One flat cam must move three rollers, 5 mm in diameter and 120 degrees apart, evenly from 13.5 to 9.5 mm radius and back as it turns 85 degrees, up to 180 times a minute. It sits on a shaft end of 2.48 mm radius with three flats 1.98 mm from the axis, which stands 2.2 mm above the supporting spacer, and a screw with a 6 mm washer clamps it; the housing round it is 37.5 mm in diameter, with 3.8 mm between the fixed pieces below and above. The drive gives 0.22 N m, which can all fall on one roller as 84 N, and its rubber stops may let it turn up to 3 degrees too far at either end, where the rollers must still run free; 1,500 cams a year, lightly greased. Seen from the screw's side, the cam turns anticlockwise to draw the rollers in; with them at 13.5 mm, a flat of the shaft faces 42.5° clockwise from each.

The rollers are pushed both ways, so each runs in a closed track, 5.1 mm wide for 0.1 mm of play. The tracks follow an even spiral, drawn as two arcs, and run on 4° past each end, more than the stops give.

They rise at 11 to 16°; a steeper rise would give less force. About 1.7 mm of metal remains between neighbouring tracks and 2 mm outside them.

The plate is wear steel, already at 450 HB. A laser cuts the blank, and tracks and bore are milled last in one setting, so all three fingers stay in step and no hardening can warp them.

At 2.5 mm thick it stands 0.3 mm above the shaft's end, so the screw clamps the cam. The three-sided bore repeats with the tracks, so any of its three positions is right. Turned over, though, the cam also fits, and the rollers then move out where they should move in. So a dimple marks its upper face, which goes toward the screw. It is 1 mm wide and 0.3 mm deep, is milled with the tracks, and lies 5 mm from the axis, where the washer leaves it in sight. Three flats interrupt the rim.

CAD program (CadQuery, mm):

```python
"""Cam."""

import math
import cadquery as cq

FINGERS = 3
ANGLES = [k * 360 / FINGERS for k in range(FINGERS)]
OPEN_R = 13.5
STROKE = 4
SWING = 85  # of the cam
STOPPER_ANGLE = ANGLES[1]  # the drive's fixed stop, from the first roller
FLAT_R = 2
CAM_D, CAM_T, CAM_FLAT_R, CAM_FLAT_ANGLE, CAM_CORNER = 36.5, 2.5, 16, -75, 3
TRACK_W, OVERRUN = 5.1, 4  # the tracks run on past the stroke by more degrees than the drive's rubber stops give
CAM_BORE_CORNER = 1.1
DIMPLE_R, DIMPLE_D, DIMPLE_H = 5, 1, 0.3  # marks the face toward the screw, as the cam also fits upside down
END_ANGLE = 180 - SWING / 2  # from that stop to the drive's swinging arm, at either end of the swing
VANE_ANGLE = STOPPER_ANGLE + END_ANGLE  # of the drive's arm and of the bore, with the rollers at OPEN_R


def polar(r, angle):
    return r * math.cos(math.radians(angle)), r * math.sin(math.radians(angle))


def track_point(turn):
    """The place on the cam where the first roller stands after that turn of the cam."""
    return polar(OPEN_R - STROKE * turn / SWING, -turn)


def flat_prism(flat_r):
    """A prism with one side per finger, each at flat_r from the axis."""
    corner_d = 2 * flat_r / math.cos(math.pi / FINGERS)
    return cq.Workplane("XY").polygon(FINGERS, corner_d).extrude(CAM_T)


def cam_body():
    flats = flat_prism(CAM_FLAT_R).rotate((0, 0, 0), (0, 0, 1), CAM_FLAT_ANGLE + 180 / FINGERS)
    return (
        cq.Workplane("XY")
        .circle(CAM_D / 2)
        .extrude(CAM_T)
        .intersect(flats)
        .edges("|Z")
        .filter(lambda e: abs(e.Center().y) > 0.1)
        .fillet(CAM_CORNER)
    )


def cam_track():
    """An even spiral, drawn as two arcs."""
    return (
        cq.Workplane("XY")
        .moveTo(*track_point(-OVERRUN))
        .threePointArc(track_point(SWING / 4), track_point(SWING / 2))
        .tangentArcPoint(track_point(SWING + OVERRUN), relative=False)
        .offset2D(TRACK_W / 2)
        .extrude(CAM_T)
    )


def cam_bore():
    """Its sides lie on the shaft's three flats."""
    return flat_prism(FLAT_R).edges("|Z").fillet(CAM_BORE_CORNER).rotate((0, 0, 0), (0, 0, 1), VANE_ANGLE)


cam = cam_body()
track = cam_track()
for angle in ANGLES:
    cam = cam.cut(track.rotate((0, 0, 0), (0, 0, 1), angle))
cam = cam.cut(cam_bore())
# Dimple in the upper face
dimple = cq.Workplane("XY", origin=(DIMPLE_R, 0, CAM_T)).circle(DIMPLE_D / 2).extrude(-DIMPLE_H)
cam = cam.cut(dimple)

result = cam
```
